Job: push and pull the left slot cover of a dispenser, and close the gap between that cover and the travelling arm. It rides on the arm's carriage, behind the front panel.

Datum: the carriage's left edge, the slot's mid-height and the panel's inner face.
- Carriage: 82.5 to 92.5 mm behind the panel. Its left edge has M3 threads 87.5 behind, 19 above and below mid-height.
- Cover: its end plate hangs on your left side by a self-adhesive pad, 3.5 to 13.5 behind the panel.
- Arm: its left wall is 25 to the right. It is 35 wide and reaches from 23 below to 22 above mid-height.
- The slot is 52 high. Fixed lips lie 26.8 above and below mid-height.
- Another piece closes the slot from the arm's centre line to the right.

The cover drags with up to 5 N. Splashes reach this piece. We make 120 machines a year.

The carriage sits more than 80 mm behind the slot, so the piece is a long plate with a flange at its front. I cut it from 1.5 mm 304, which stands splashes unpainted, and bend it once.

The plate is 52 high, like the slot, and clears the lips by 0.8. Its flange runs 1.5 behind the panel and ends 1.5 short of the arm's wall. From there two bars, each 2 mm high, reach on above and below the arm. They end 0.3 short of its centre line, so they can't strike the piece that comes from the right. The bars clear the arm by 2 above and 1 below.

The cover's 5 N acts some 74 mm from the carriage. That bends the plate with 370 / 19.5 = 19 MPa and moves its front about 0.3 mm, well inside the 1.5 gap.

The part in OpenSCAD (millimetres):

```openscad
// Left paddle. Its origin is on the carriage's left edge at the slot's mid-height, but at the carriage's rear face, 92.5 behind the panel's inner face; x points right, y to the rear and z up.

$fn = 96;
eps = 0.01;

SKIN = 1.5;
SLOT_H = 52;
X_AT = 321;
BEAM_Y = 122;
X_BLOCK_H = 28;
CARRIAGE_X = [-38, 31];
CARRIAGE_T = 10;
ARM_X = 332;
ARM_W = 35;
COVER_T = 1;
SPINE_T = 10;
ARM_LEFT = SPINE_T + COVER_T - ARM_W;
CLEAR = 3.4;  // M3

PADDLE_SCREWS = [-19, 19];
CARRIAGE_Y = BEAM_Y - X_BLOCK_H;

PADDLE_FRONT = 3 - CARRIAGE_Y;
FRAME_BAR = 2;
FRAME_GAP = 0.6;
flange = ARM_X + ARM_LEFT - X_AT - CARRIAGE_X[0] - SKIN;

b = 2 * SKIN;
middle = flange + SKIN + (ARM_W - FRAME_GAP) / 2;
CORNER_R = 3;
WINDOW_R = 1;

function arc(centre, r, from, to, steps = $fn / 4) =
    [for (i = [0 : steps])
        let (a = from + (to - from) * i / steps)
        centre + r * [cos(a), sin(a)]];

// The bent sheet, seen from above.
module section() {
    centre = [SKIN, PADDLE_FRONT + b];
    polygon(concat(
        [[0, 0], [-SKIN, 0]],
        arc(centre, b, 180, 270),
        [[middle, PADDLE_FRONT], [middle, PADDLE_FRONT + SKIN]],
        arc(centre, SKIN, 270, 180)
    ));
}

// Rounds the upper rear corner of the side plate.
module corner_cut() {
    translate([-SKIN - eps, -CORNER_R, SLOT_H / 2 - CORNER_R])
        rotate([90, 0, 90])
            linear_extrude(SKIN + 2 * eps)
                difference() {
                    square(CORNER_R + eps);
                    circle(CORNER_R);
                }
}

// Opens the frame between its two bars, out through the right edge.
module window() {
    h = SLOT_H - 2 * FRAME_BAR;
    translate([0, PADDLE_FRONT + SKIN + eps, 0])
        rotate([90, 0, 0])
            linear_extrude(SKIN + 2 * eps)
                offset(r = WINDOW_R) offset(delta = -WINDOW_R)
                    translate([flange, -h / 2])
                        square([middle - flange + 2 * WINDOW_R, h]);
}

difference() {
    translate([0, 0, -SLOT_H / 2])
        linear_extrude(SLOT_H)
            section();

    corner_cut();
    mirror([0, 0, 1]) corner_cut();

    window();

    for (z = PADDLE_SCREWS)
        translate([-SKIN - eps, -CARRIAGE_T / 2, z])
            rotate([0, 90, 0])
                cylinder(d = CLEAR, h = SKIN + 2 * eps);
}
```
